Arc light must not pass through a narrow bay of a welding positioner's screen. Distances are from the frame's turning axis, heights from the floor. The bay starts at a steel post whose face lies at 855 mm. The next sheet begins at 980 mm and will be drilled to match this one. A tube rail closes the top at 1,960 mm. The beam below has its top at 1,133 mm, the post's foot plate reaches 1,141 mm, and a rubber strip will cover the bottom up to 1,167 mm. The sheet carries only its own weight and the jolts of a frame that turns at 4 rpm. Each machine has two such bays, so 120 sheets are needed a year.

Steel of any thickness stops the light; 1.5 mm DC01 is stiff enough across a bay this narrow and can be stitch-welded to post and rail. The blank is a plain rectangle with holes, cut by laser.

It is 165 mm wide, from the post's face to 1,020 mm, and so overlaps the next sheet by 40 mm. A butt joint would open into a bright line with any welding error; the lap covers it.

At the post and the rail the sheet does butt, and stitches alone would not close those seams: if the bay is 1 mm out of square, a slit up to 1 mm wide stays open between them, and light passes. A full weld would warp so thin a sheet. So after welding and before painting, both seams, 813 and 165 mm long, are filled from end to end with opaque, paintable seam sealer. That makes 978 mm a sheet, or about 117 m a year.

Five 6.6 mm holes for M6 screws run down the middle of the lap, 20 mm from the edge and 185 mm apart, to keep the two sheets closed.

At 813 mm high the sheet ends at 1,147 mm. That is 6 mm above the foot plate, leaving room for its weld, and 20 mm behind the rubber strip.

The part in CadQuery (millimetres):

```python
"""Screen lap sheet, drawn flat. x = 0 is the post's face (855 from the turning axis); y = 0 is the rail's underside (1960 above the floor), and the sheet hangs down from it to negative y."""

import cadquery as cq

CLEAR = {3: 3.4, 4: 4.5, 5: 5.5, 6: 6.6, 8: 9, 10: 11, 12: 13.5, 16: 17.5, 20: 22}
STATION_Z = 950
BEAM_H = 366
BEAM_TOP = STATION_Z + BEAM_H / 2
SCREEN_TOP = 2010
SCREEN_TUBE = (25, 50, 2)
SCREEN_SHEET = 1.5
POSTS = (-830, 0, 830)
POST_FOOT_T = 8
POST_Z = BEAM_TOP + POST_FOOT_T
RAIL_Z = SCREEN_TOP - SCREEN_TUBE[1]
SHEET_Z = POST_Z + 6
LAP_Y, LAP_W, LAP_SCREWS = 1000, 40, range(1200, RAIL_Z, 185)

seam = LAP_Y - POSTS[2] - SCREEN_TUBE[1] / 2
wide, high = seam + LAP_W / 2, RAIL_Z - SHEET_Z

# The edges at x = 0 and y = 0 are stitch-welded to post and rail, then filled end to end with opaque seam sealer before painting
result = (
    cq.Workplane("XY", origin=(0, -high, 0))
    .box(wide, high, SCREEN_SHEET, centered=False)
    .faces(">Z")
    .workplane(origin=(0, 0, SCREEN_SHEET))
    .pushPoints([(seam, z - RAIL_Z) for z in LAP_SCREWS])
    .hole(CLEAR[6])
)
```
